- Covers the front of an oven's painted control panel round its instruments, where hands and alcohol wipes reach.
- The visible field is 90 x 346 mm. Datum: its centre; x to the right, y up.
- The panel is 1 mm thick. Its snap-in units grip 1.25 mm in all.
- Two valves at x ±21, y 134. Each is clamped hard to the panel by a 17 mm hexagon, which must bear on metal. Its 12 mm thread passes a 12.4 mm hole in the panel.
- Gauge at 0, 78: body 50 mm in a 50.5 mm cut-out, bezel 54 mm.
- Two controls at 0, −2 and 0, −125: body 45 mm square, bezel 48 mm.
- Switch at −14, −65: body 11 x 30 mm, bezel 14 x 32 mm.
- Lamp at 14, −65: body 10 mm, bezel 12 mm.
- The instruments go in after this part, and their bezels should hide its cut edges.
- 400 a year.

Snap-in units that grip 1.25 mm leave 0.25 mm over a 1 mm panel, so this is a film. PET withstands alcohol and lies flat at that thickness. It is die-cut in one piece and glued on.

The film measures 78 x 326 mm with 12 mm corners. It stays 6 mm clear of the field's sides, so a small error in placing it does not push an edge under the surround.

The openings for controls, switch and lamp are 1.2 mm larger than the bodies. The film can then sit up to 0.4 mm off and neither block a cut-out nor show an edge. The tightest are the lamp, and the switch at top and bottom, with 0.4 mm of cover. The gauge has a 51.7 mm hole under its 54 mm bezel, which covers the edge by 1.15 mm. A 50.5 mm hole would be no larger than the panel's cut-out, so a film 0.4 mm off would overhang it by 0.4 mm and leave the 50 mm body only 0.1 mm of play.

At the valves the holes are 21 mm. A 17 mm hexagon is 19.6 mm across its corners, so it turns freely inside and clamps on metal. Film caught under it would creep and let the valve work loose. The film may sit 0.4 mm off and the valve 0.2 mm off in its panel hole, 0.6 mm together, and the corners have 0.68 mm of room. A 20.5 mm hole would leave them only 0.43 mm.

The model, in build123d:

```python
"""Overlay."""

from build123d import *

SKIN = 1
FILM = 0.25
HALF = 178
TOP = 406
BAY_LEFT, BAY_BOTTOM, RIM, RECESS = -282, 32, 14, 20
PANEL_X = (BAY_LEFT + RIM - HALF) / 2
PANEL_Z = (BAY_BOTTOM + TOP) / 2
VALVE_X = 21
VALVE_Y = 134
GAUGE_Y = 78
GAUGE_D = 50
BONNET_AF = 17
GRIPPED = SKIN + FILM
DIN = (45, 45, 80)
SWITCH_CUT = (11, 30, 20)
LAMP_CUT = (10, 10, 24)
FRONT = Rot(90, 0, 0)
FACE = Pos(PANEL_X, RECESS, PANEL_Z) * FRONT
VALVES = [FACE * Pos(x, VALVE_Y, -GRIPPED) for x in (VALVE_X, -VALVE_X)]
GAUGE, CONTROLLER, LIMIT = (FACE * Pos(0, y) for y in (GAUGE_Y, -2, -125))
SWITCH, LAMP = (FACE * Pos(x, -65) for x in (-14, 14))
CUT = Mode.SUBTRACT


def slab(w, h, z0, z1, r=0, mode=Mode.ADD):
    with BuildSketch(Plane.XY.offset(z0)) as outline:
        RectangleRounded(w, h, r) if r else Rectangle(w, h)
    add(extrude(outline.sketch, z1 - z0, mode=Mode.PRIVATE), mode=mode)


def boss(d, z0, z1, mode=Mode.ADD):
    with Locations((0, 0, (z0 + z1) / 2)):
        Cylinder(d / 2, abs(z1 - z0), mode=mode)


def pierce(places, d, frame=Pos()):
    """Holes through the sheet at these places, for a piece that stands at frame."""
    with Locations(*[frame.inverse() * p for p in places]):
        boss(d, -9, 2, CUT)


def instrument_holes(valve_hole, clear=0):
    pierce(VALVES, valve_hole, FACE)
    pierce([GAUGE], GAUGE_D + 0.5 + clear, FACE)
    pierce([LAMP], LAMP_CUT[0] + clear, FACE)
    for place, (w, h, _) in ((CONTROLLER, DIN), (LIMIT, DIN), (SWITCH, SWITCH_CUT)):
        with Locations(FACE.inverse() * place):
            slab(w + clear, h + clear, -SKIN, 0, mode=CUT)


with BuildPart() as overlay:
    with Locations((0, 6)):
        slab(78, 326, -FILM, 0, 12)
    instrument_holes(BONNET_AF + 4, 1.2)

result = overlay.part
```
